The stator of a small servo motor is a ring of twelve teeth, each wound alone and then slid along the axis into its neighbours; every tooth is 20 mm long along the shaft, and 600,000 are needed a year. Measured from the motor's axis, with the tooth along x, the ring is shrunk into a 35 H7 bore, an eight-pole rotor 19.9 mm across turns inside it at up to 6500 rpm, a 1 mm pin in the housing reaches in to x = 17 at y = 2.3, and the insulating end caps have 0.9 mm pegs at x = 16.1. The ring must hold together before it goes into the housing, carry 0.56 N m at peak, and leave room for 85 turns of 0.26 mm wire on each tooth.

At 6500 rpm an eight-pole rotor takes the field through 433 cycles a second, so the tooth is built from thin sheet: 0.5 mm M400-50A, forty to a stack. At 24 million sheets a year they are stamped, from strip that carries bonding varnish.

The outside is 35.08 mm across, for a shrink fit, and the bore is 20.6 mm, which leaves 0.35 mm to the rotor. The tooth is 2.8 mm wide. With 0.8 T in the gap and a 5.4 mm pitch it sees about 1.5 T. Its shoe spreads to leave a 1 mm slot opening, which is possible because the tooth is wound before its neighbours close in.

A round tongue of 0.4 mm radius on one side slides into a groove 0.02 mm larger in radius on the next tooth. Its head is wider than the groove's mouth, so the ring can't open. The notch in the back clears the pin's end by 0.1 mm, and a 1 mm hole takes the pegs.

The part in CadQuery (millimetres):

```python
"""Stator lamination."""

import math
import cadquery as cq

FRAME = 40
HALF = FRAME / 2
STATOR_D = 35
DOWEL_D = 1
DOWEL_L = 3
DOWEL_PLAY = 0.1
DOWEL_SIDE = 2.3
TEETH = 12
SHEET = 0.5
BORE_D, TOOTH_W, SLOT_OPEN, SLOT_IN, SLOT_OUT, SLOT_R = 20.6, 2.8, 1, 11.15, 15.3, 0.3
TONGUE_AT, TONGUE_R, TONGUE_OUT, TONGUE_PLAY = 16.65, 0.4, 0.25, 0.02  # a round dovetail: its head is 0.125 wider than the groove's mouth
PEG_AT = 16.1
PEG_D = 1
STATOR_TIGHT = 0.08  # the housing is shrunk on: 0.055 at least in H7, and 0.017 of that is left at 130 C


def polar(radius, angle):
    return radius * math.cos(math.radians(angle)), radius * math.sin(math.radians(angle))


def tan(angle):
    return math.tan(math.radians(angle))


HALF_PITCH = 180 / TEETH
TOOTH_TIP = BORE_D / 2 * math.sin(math.radians(HALF_PITCH)) - SLOT_OPEN / 2


def dovetail(angle, radius):
    return (
        cq.Workplane("XY")
        .transformed(rotate=(0, 0, angle))
        .moveTo(TONGUE_AT, TONGUE_OUT)
        .circle(radius)
        .extrude(SHEET)
    )


def tooth():
    """One stator segment, its tooth along +x. The dovetail on one side slides along the axis into the groove of the next and locks the ring, and the notch in its back runs over the housing's dowel."""
    flank = [(0, TOOTH_TIP), (SLOT_IN, TOOTH_TIP), (SLOT_IN, TOOTH_W / 2), (SLOT_OUT, TOOTH_W / 2), (SLOT_OUT, SLOT_OUT * tan(HALF_PITCH)), polar(FRAME, HALF_PITCH)]
    ring = cq.Workplane("XY").circle((STATOR_D + STATOR_TIGHT) / 2).circle(BORE_D / 2).extrude(SHEET)
    notch = (
        cq.Workplane("XY")
        .center(HALF, DOWEL_SIDE)
        .rect(2 * (DOWEL_L + DOWEL_PLAY), DOWEL_D + DOWEL_PLAY)
        .extrude(SHEET)
        .edges("|Z")
        .fillet(0.15)
    )
    return (
        cq.Workplane("XY")
        .polyline(flank + [(x, -y) for x, y in reversed(flank)])
        .close()
        .extrude(SHEET)
        .edges("|Z")
        .edges(cq.selectors.BoxSelector((SLOT_IN - 0.1, -TOOTH_TIP - 0.1, -1), (SLOT_OUT + 0.1, TOOTH_TIP + 0.1, 1)))
        .fillet(SLOT_R)
        .intersect(ring)
        .union(dovetail(HALF_PITCH, TONGUE_R))
        .cut(dovetail(-HALF_PITCH, TONGUE_R + TONGUE_PLAY))
        .cut(notch)
    )


peg_hole = cq.Workplane("XY").center(PEG_AT, 0).circle(PEG_D / 2).extrude(SHEET)
sheet = tooth().cut(peg_hole)

result = sheet
```
